Design the small gear between a gearmotor and the elbow of a desktop robot arm.

Heights are from the gearmotor's face.
- Shaft: a 4.6 mm square with its corners on 6.2 mm diameter, from 1.5 to 8.5 mm. The gear goes on by hand.
- Mating gear: acetal, 45 teeth, module 1, 20° pressure angle, profile shift −0.45, from 2.3 to 8.5 mm. Centre distance is 30.38 mm.
- Ratio: 45 to 16.
- Room: a pocket of 14.3 mm radius with its floor at 1.8 mm. A steel guard at 9.2 mm overlaps the teeth and keeps the gear on.
- Load: the elbow's clutch slips at 0.94 N m, so the teeth see 42 N, in both directions.
- Slow, greased, indoors. 20,000 a year.

With the guard holding it on, this gear needs no screw or clip, only a snug square. I mould it in acetal, which is strong enough: 42 N on 5.8 mm of face, the least that stays in contact, gives about 21 MPa at the root in module 1 with a form factor of 0.35.

The 16 teeth are shifted outwards by 0.45 modules to match the wheel's −0.45. That thickens the pinion's roots, and these have fillets. The gear is 6.5 mm wide, a little more than its mate. It has 0.9 mm of room to shift between the pocket's floor and the guard, and at least 5.8 mm of the mate's 6.2 mm face stays in contact.

The square bore is 4.56 mm for the 4.6 mm shaft, which takes out the backlash, and a 0.6 mm lead-in helps it start by hand.

Solid, the blank would be 4 to 5 mm thick between bore and tooth roots, and it would sink and pull the teeth out of round. I therefore core a ring from one side down to a 2 mm web. That leaves an 8.6 mm hub and a rim of about 1.4 mm.

CAD program (CadQuery, mm):

```python
"""Elbow pinion. z = 0 is its end towards the gearmotor, drawn to sit 2.1 mm from the gearmotor's face."""

import math
import cadquery as cq

MODULE = 1
GEAR_W = 6.5
ELBOW_PINION = 16
SHIFT = 0.45
ROOT_R = 0.45  # in modules: the largest fillet at a tooth's root (this gear has room for 0.32)
SHAFT_D = 6.4
SQUARE = 4.6


def polar(radius, angle, centre=(0, 0)):
    return centre[0] + radius * math.cos(math.radians(angle)), centre[1] + radius * math.sin(math.radians(angle))


def teeth(module, count, shift):
    """The outline of a 20 degree involute spur gear with a tooth on the x axis and filleted roots."""
    pressure, pitch = math.radians(20), module * count / 2
    base, root = pitch * math.cos(pressure), pitch - module * (1.25 - shift)
    tip = pitch + module * (shift + 0.8)

    def half(radius):
        roll = math.acos(min(base / radius, 1))
        return math.degrees((math.pi / 2 + 2 * shift * math.tan(pressure) - 0.08) / count + math.tan(pressure) - pressure - math.tan(roll) + roll)

    middle = 0.6 * base + 0.4 * tip
    foot = half(base)
    # distance from a root corner to the ends of its fillet
    trim = min(ROOT_R * module, base - root) * math.tan(math.radians(45 - (180 / count - foot) / 2))

    outline = cq.Workplane("XY").moveTo(*polar(tip, -half(tip)))
    for k in range(count):
        tooth, gap, following = (360 * (k + part) / count for part in (0, 0.5, 1))
        outline = (
            outline.lineTo(*polar(tip, tooth + half(tip)))
            .threePointArc(polar(middle, tooth + half(middle)), polar(base, tooth + foot))
            .lineTo(*polar(root + trim, tooth + foot))
            .tangentArcPoint(polar(trim, gap + 90, polar(root, tooth + foot)), relative=False)
            .lineTo(*polar(trim, gap - 90, polar(root, following - foot)))
            .tangentArcPoint(polar(root + trim, following - foot), relative=False)
            .lineTo(*polar(base, following - foot))
            .threePointArc(polar(middle, following - half(middle)), polar(tip, following - half(tip)))
        )
    return outline.close()


def square_drive(flats, d, length, play=0):
    """A square that is cut from a shaft of that diameter."""
    shaft = cq.Workplane("XY").circle((d - 0.2 + play) / 2).extrude(length)
    return cq.Workplane("XY").rect(flats + play, flats + play).extrude(length).intersect(shaft)


def lean(depth, draft=0.6):
    return abs(depth) * math.tan(math.radians(draft))


def lead_in(d, size=0.3):
    """A 45 degree chamfer at the mouth of a hole that runs up from z = 0."""
    depth = size + 0.05
    radius = (d - 0.1) / 2
    return cq.Workplane(obj=cq.Solid.makeCone(radius + depth, radius, depth))


module = MODULE
count = ELBOW_PINION
width = GEAR_W
floor = 2

# the recess around the hub, with draft on both walls
hub_r = (SHAFT_D + 2.2) / 2
rim_r = module * (count - 4.4) / 2
recess = (
    cq.Workplane("XZ")
    .polyline([
        (hub_r + lean(width - floor), floor),
        (rim_r, floor),
        (rim_r + lean(width - floor), width),
        (hub_r, width),
    ])
    .close()
    .revolve(360, (0, 0), (0, 1))
)

result = (
    teeth(module, count, SHIFT)
    .extrude(width)
    .cut(recess)
    .cut(square_drive(SQUARE, SHAFT_D, width, -0.04))
    .cut(lead_in(SQUARE, 0.6))
)
```
